Two side latches hold a portable toilet's tanks together. In each, a short link swings past dead centre and draws the latch plate down. 100,000 links a year.

Origin: the pivot axis, in the link's mid-plane; x outward from the tank, z up.
- Two ears on the waste tank, centred 9.8 mm either side of mid-plane and 4 mm thick, at least 15.2 mm apart inside. Each has a round seat of 7.2 mm, open downward.
- Two posts, 16 mm either side, 2.4 mm thick, their tops at z = -1.7. The link enters from below, but must never drop out again.
- A rib on the mid-plane, 3 mm thick, ending at x = -17, top at z = -3.1. It is the stop at both ends of the 91 degree swing.
- The latch's knee, shut, at (-12.5, -18.5): lugs 8.4 mm apart, with eyes for a 4 mm pin. A web beside it, 2 mm above the knee axis and starting 8.5 mm outboard, must rest on the link when undone, to keep the plate upright.

Pull is 130 N at dead centre. Outdoors, wet.

The link turns under load in plastic ears, wet and unlubricated, so it is injection-moulded in acetal, which is stiff and slides well. Its centres are 22.3 mm apart.

The posts block any trunnion that reaches over them. So the 7 mm trunnions end 14 mm from mid-plane, short of the posts, and the link goes in freely from below. Each trunnion is hollow and takes a 3 mm pin, pressed 8 mm deep. A 14 mm pin then stands out 6 mm and lies across its post, and the link is captive.

The knee eye is 8 mm wide, and the pin is pressed into it and turns in the latch. The latch pulls the knee up toward the pivot, so the link is in compression: the pin bears on 4 × 8 = 32 mm² of the eye, where 130 N makes 4.1 MPa, which is little for acetal.

Shut, the knee eye rests against the rib's end. A tail, 17 mm long and cranked 28 degrees, lands on the rib's top when open. A heel beyond the knee, 4 mm thick, catches the latch's web. The web between the eyes is also 4 mm, so there are no thick lumps.

CAD program (FreeCAD, mm):

```python
"""Latch link. Along X from the pivot, its hollow trunnions along Z; the cranked tail ends its own swing, and the heel the latch's."""

from math import atan2, degrees, hypot, radians, tan
import FreeCAD as App
import Part
from FreeCAD import Vector

PIVOT = (152, 78)
KNEE = (139.5, 59.5)
KNEE_PIN_D = 4
LATCH_SWING = 91
LINK_L, LINK_LIE = hypot(KNEE[0] - PIVOT[0], KNEE[1] - PIVOT[1]), degrees(atan2(PIVOT[1] - KNEE[1], KNEE[0] - PIVOT[0]))
LINK_W, LINK_EYE, LINK_WEB = 8, 9, 4
LINK_TAIL, LINK_CRANK, LINK_HEEL, TRUNNION_D, TRUNNION_L = 17, 28, 11, 7, 14
PIVOT_PIN_D = 3
PIVOT_SEAT = 8
LINK_CORE_D = 2
EAR_Y = 9.8
EAR_T = 4
PRESS = 0.04
PLAY = 0.3


def lean(height, draft):
    return abs(height) * tan(radians(draft))


def turned(*points):
    """An outline of (radius, z), revolved about Z and mirrored in XY."""
    outline = [Vector(x, 0, z) for x, z in points]
    face = Part.Face(Part.makePolygon(outline + outline[:1]))
    half = face.revolve(Vector(0, 0, 0), Vector(0, 0, 1), 360)
    return half.fuse(half.mirror(Vector(0, 0, 0), Vector(0, 0, 1))).removeSplitter()


def arm(length, width, angle=0):
    """A round-ended web from the origin, turned about Z."""
    r, z = width / 2, -LINK_WEB / 2
    a, b = Vector(0, -r, z), Vector(length, -r, z)
    c, d = Vector(length, r, z), Vector(0, r, z)
    outline = Part.Wire([
        Part.LineSegment(a, b).toShape(),
        Part.Arc(b, Vector(length + r, 0, z), c).toShape(),
        Part.LineSegment(c, d).toShape(),
        Part.Arc(d, Vector(-r, 0, z), a).toShape(),
    ])
    web = Part.Face(outline).extrude(Vector(0, 0, LINK_WEB))
    return web.rotated(Vector(0, 0, 0), Vector(0, 0, 1), angle)


r, shoulder = TRUNNION_D / 2, EAR_Y - EAR_T / 2 - PLAY - 0.1
boss_r, eye_r = (LINK_EYE - 0.2) / 2, (LINK_EYE - 0.4) / 2

trunnions = turned(
    (0, 0),
    (boss_r, 0),
    (boss_r - lean(shoulder, 0.6), shoulder),
    (r, shoulder),
    (r - 0.08, TRUNNION_L - 0.3),
    (r - 0.4, TRUNNION_L),
    (0, TRUNNION_L),
)
knee_eye = turned((0, 0), (eye_r, 0), (eye_r - lean(LINK_W / 2, 1), LINK_W / 2), (0, LINK_W / 2))

# The pivot pin's seat, whose floor sets how far the pin stands out
seat_r, core_r, floor = (PIVOT_PIN_D - PRESS) / 2, LINK_CORE_D / 2, TRUNNION_L - PIVOT_SEAT
bore = turned(
    (0, 0),
    (core_r - lean(floor, 0.6), 0),
    (core_r, floor),
    (seat_r, floor),
    (seat_r, TRUNNION_L),
    (0, TRUNNION_L),
)
knee_hole = Part.makeCylinder((KNEE_PIN_D - PRESS) / 2, 2 * LINK_W, Vector(LINK_L, 0, -LINK_W))

link = (
    arm(LINK_L, LINK_EYE)
    .fuse(arm(LINK_TAIL, LINK_EYE, 180 - LINK_CRANK))
    .fuse(arm(LINK_HEEL, LINK_WEB, LATCH_SWING - LINK_LIE).translated(Vector(LINK_L, 0, 0)))
    .fuse(trunnions)
    .fuse(knee_eye.translated(Vector(LINK_L, 0, 0)))
    .cut(bore)
    .cut(knee_hole)
    .removeSplitter()
)

result = link
Part.show(result)
```
